This roller carries a honing guide over flat stones 50 to 75 mm wide and keeps narrow chisels from rocking. Up to 80 N rests on it, in water or oil with abrasive grit.

Measure along the axis from mid-length. It turns on a fixed brass sleeve of 9.96 mm diameter. The sleeve's flange, 11.8 mm across and 3.5 mm thick, has its inner face at −21.7. At the other end a snap ring, 10.8 mm across, has its inner side at +23.9. Both must stay inside the roller's ends. The frame's lugs stand at ±31, and the whole axle shifts 2.8 mm towards the negative one when a setting is changed.

The guide's angle stations are laid out for a tread of 17.5 mm diameter. Yearly need: 6,000.

With the tread's diameter given, length is the main choice. I take 51.5 mm: long enough to steady a 6 mm chisel, only 0.75 mm over each side of the narrowest stone, and still 2.3 mm off the lug when the axle shifts.

The bore is 10 mm, which leaves 0.04 mm of running play. Recesses 12.4 mm across take the flange (4.2 mm deep) and the snap ring (2 mm deep), so both stay inside the roller's ends. Their floors are 45.3 mm apart between stops 45.6 mm apart, so end float is 0.3 mm. Pressure in the bearing is low: 80 N / (10 × 45.3 mm) = 0.18 MPa.

The material is solid 303 stainless, for water. Any runout between bore and tread would show in the bevel, so both are turned in one chucking. The outer edges get a 0.4 mm chamfer, and the piece is passivated.

The part in OpenSCAD (millimetres):

```openscad
// Roller. Solid stainless steel; it runs oiled on the brass sleeve.

$fn = 96;

roller_d = 17.5;
roller_l = 51.5;
roller_bore = 10;
roller_edge = 0.4;
recess_d = 12.4;
flange_recess = 4.2;
ring_recess = 2;

eps = 0.01;

module roller() {
    difference() {
        hull() {
            cylinder(h = roller_l, d = roller_d - 2 * roller_edge, center = true);
            cylinder(h = roller_l - 2 * roller_edge, d = roller_d, center = true);
        }

        cylinder(h = roller_l + 2 * eps, d = roller_bore, center = true);

        translate([0, 0, roller_l / 2 - ring_recess])
            cylinder(h = ring_recess + eps, d = recess_d);

        translate([0, 0, -roller_l / 2 - eps])
            cylinder(h = flange_recess + eps, d = recess_d);
    }
}

roller();
```
